A survey drone's fuselage hangs from its wing on cross tubes, and where the rear tube, 14 mm outside, passes each side wall of the payload bay, its pull must be spread into soft foam: about 75 N, a quarter of 10 kg at 3 g, with the foam's face below 0.1 MPa. From the tube's axis, the flat wall is free to 28 mm ahead, 112 mm behind and 49 mm below, but above a level 7.5 mm below the axis there is room only 13 mm to each side and 12 mm up. A cable groove interrupts the wall from 27.5 to 41.5 mm below the axis, and a recess 18 to 62 mm behind it reaches down to 16.5 mm below. The piece may stand 2.5 mm off the wall at most; 1,200 are needed a year.

The tube's pull has to reach enough foam, so the part is a flat plate glued to the wall, cut from 2 mm polycarbonate sheet on a steel-rule die. One outline serves both sides of the aircraft.

A head 22 mm wide surrounds the tube with a 14.2 mm hole, which leaves 0.1 mm of glue all round. The head stays narrow because the room above the bay is narrow. Below it the plate widens into a strip 119 mm long and 36 mm deep, running mostly backward, where the wall is free.

Four windows of 19 × 20 mm save weight and leave bands about 8 mm wide. After the windows, the cable groove and the recess, about 1,750 mm² still touches foam: 75 / 1,750 = 0.04 MPa on average. The middle of that area lies 42 mm behind the tube, though, so the pull also turns the plate. If the foam alone resists this, 75 × 42 = 3,150 N mm on a polar second moment of 3.16 million mm⁴ adds 0.05 MPa at the front edge, 53 mm from the middle. With the sideways share, the foam there carries 0.099 MPa: just below the limit, with no margin. The strip's bands also cross the groove and keep the cables in it; between them the windows leave part of it open.

The model, in CadQuery:

```python
"""Second stiffener."""

import cadquery as cq

PLATE = 2
SPARS = [(-65, 169, 14, 1000), (-175, 167.5, 12, 660)]  # y, z, diameter, length
TUBE_WALL = 1
GLUE_GAP = 0.1


def outline(points, thickness):
    """A polygon plate with rounded corners; the third number in a point is that corner's own radius."""
    plate = cq.Workplane("XY").polyline([(x, y) for x, y, _ in points]).close().extrude(thickness)
    for x, y, r in points:
        plate = plate.edges(cq.selectors.NearestToPointSelector((x, y, thickness / 2))).fillet(r)
    return plate


def windows(points, width, height, thickness, radius=3):
    return (
        cq.Workplane("XY")
        .pushPoints(points)
        .rect(width, height)
        .extrude(thickness)
        .edges("|Z")
        .fillet(radius)
    )


thickness = PLATE

result = (
    outline(
        [(11, 11, 9), (-11, 11, 9), (-11, -9, 2), (-108, -9, 3), (-108, -45, 3), (11, -45, 3)],
        thickness,
    )
    .faces(">Z")
    .workplane(origin=(0, 0, 0))
    .hole(SPARS[1][2] + 2 * TUBE_WALL + 2 * GLUE_GAP)
    .cut(windows([(-10 - 27 * k, -27) for k in range(4)], 19, 20, thickness))
)
```
